A drone's arm folds on two short pivots, one from above and one from below, so that wires can pass between them. Design the pivot, the same for both. Depths are measured inward from the bracket's outer face, along the fold's axis.
- Bracket: plain bush, bore 8 mm, from 0 to 5 mm deep. The pivot turns in it.
- Arm fork: an aluminium ear from 5.5 to 13 mm deep. The pivot must sit tight in it; the ear's hole will be made to suit.
- At the lower pivot two nested disc springs, 16 outside and 8.2 bore, lie on the bracket's face and take 1.35 mm when squeezed. The pivot holds them down against about 740 N.
- Stay short of a hose 15 mm deep at the lower pivot and wires 17 mm deep at the upper.
- Side load at the bush: 1.28 kN.
- It must not work loose in flight, yet a workshop must draw it out from outside.
- Rain and spray. 2,400 a year.

Side load and spray point to a hardened stainless bar: 420, turned and passivated. The shank is 7.97 mm, which runs freely in the 8 mm bush and presses into an ear reamed 0.02 smaller. Shear is 1,280 / 50 = 26 MPa. The bush's middle lies 3 mm from the ear, so bending adds 1,280 × 3 / 50 = 77 MPa, far below the bar's 800 MPa strength.

A head 13 across covers the inner rim of the disc springs. Since a press fit alone should not be trusted with 740 N for years, a groove for a 6 mm E-clip lies 14.35 under the head. At the lower pivot, with the springs squeezed, that is right at the ear's inner face. The shank ends 16.25 under the head, which is 14.9 deep at the lower pivot and 16.15 at the upper, short of hose and wires.

To get it out again, the clip must first come off, between the fork's ears; the head has an M4 thread for a puller. The far end is chamfered 0.3 to start the press.

The model, in FreeCAD:

```python
"""Fold pin. It turns in the bracket's bush and is pressed through the whole of the fork's ear; a clip in the throat backs the press fit.
Drawn head up, with z = 0 under the head, which stands 1.35 off the bracket's outer face at the lower pivot and 0.1 at the upper."""

import FreeCAD as App
import Part
from FreeCAD import Vector

PIN_LEAD_IN = 0.3
BRACKET_H = 44
BUSH_BORE = 8
THROAT = 18
PIN_HEAD = 13
PIN_HEAD_H = 2.2
FOLD_CLIP = (6, 12, 0.7)
CLIP_MARGIN = 1.2
DISC_T = 0.6
DISC_FREE = 1.05
DISC_SQUEEZE = 0.3


PIN_CROWN = [(0, PIN_HEAD_H), (PIN_HEAD / 2 - 1, PIN_HEAD_H), (PIN_HEAD / 2, PIN_HEAD_H - 1), (PIN_HEAD / 2, 0)]
FOLD_PIN_ZS = (BRACKET_H / 2 + 0.1, BRACKET_H / 2 + DISC_FREE + DISC_T - DISC_SQUEEZE)  # under the upper and the lower head
FOLD_PIN_D, FOLD_GRIP, PULL_THREAD = BUSH_BORE - 0.03, FOLD_PIN_ZS[1] - THROAT / 2, 5


def clip_groove(r, grip, clip):
    """The corners of a pin's side from its clip's groove to its end."""
    root, far, end = clip[0] / 2, -grip - clip[2] - 0.05, -grip - clip[2] - CLIP_MARGIN
    return [(r, -grip), (root, -grip), (root, far), (r, far), (r, end + PIN_LEAD_IN), (r - PIN_LEAD_IN, end), (0, end)]


corners = [*PIN_CROWN, (FOLD_PIN_D / 2, 0), *clip_groove(FOLD_PIN_D / 2, FOLD_GRIP, FOLD_CLIP)]
points = [Vector(x, 0, z) for x, z in corners]
profile = Part.Face(Part.makePolygon(points + points[:1]))
pin = profile.revolve(Vector(0, 0, 0), Vector(0, 0, 1), 360)

pin = pin.cut(Part.makeCylinder(1.65, PULL_THREAD + 1.5, Vector(0, 0, PIN_HEAD_H - PULL_THREAD - 1.5)))
pin = pin.cut(Part.makeCylinder(2, PULL_THREAD, Vector(0, 0, PIN_HEAD_H - PULL_THREAD)))  # tapped M4 for a puller

result = pin
Part.show(result)
```
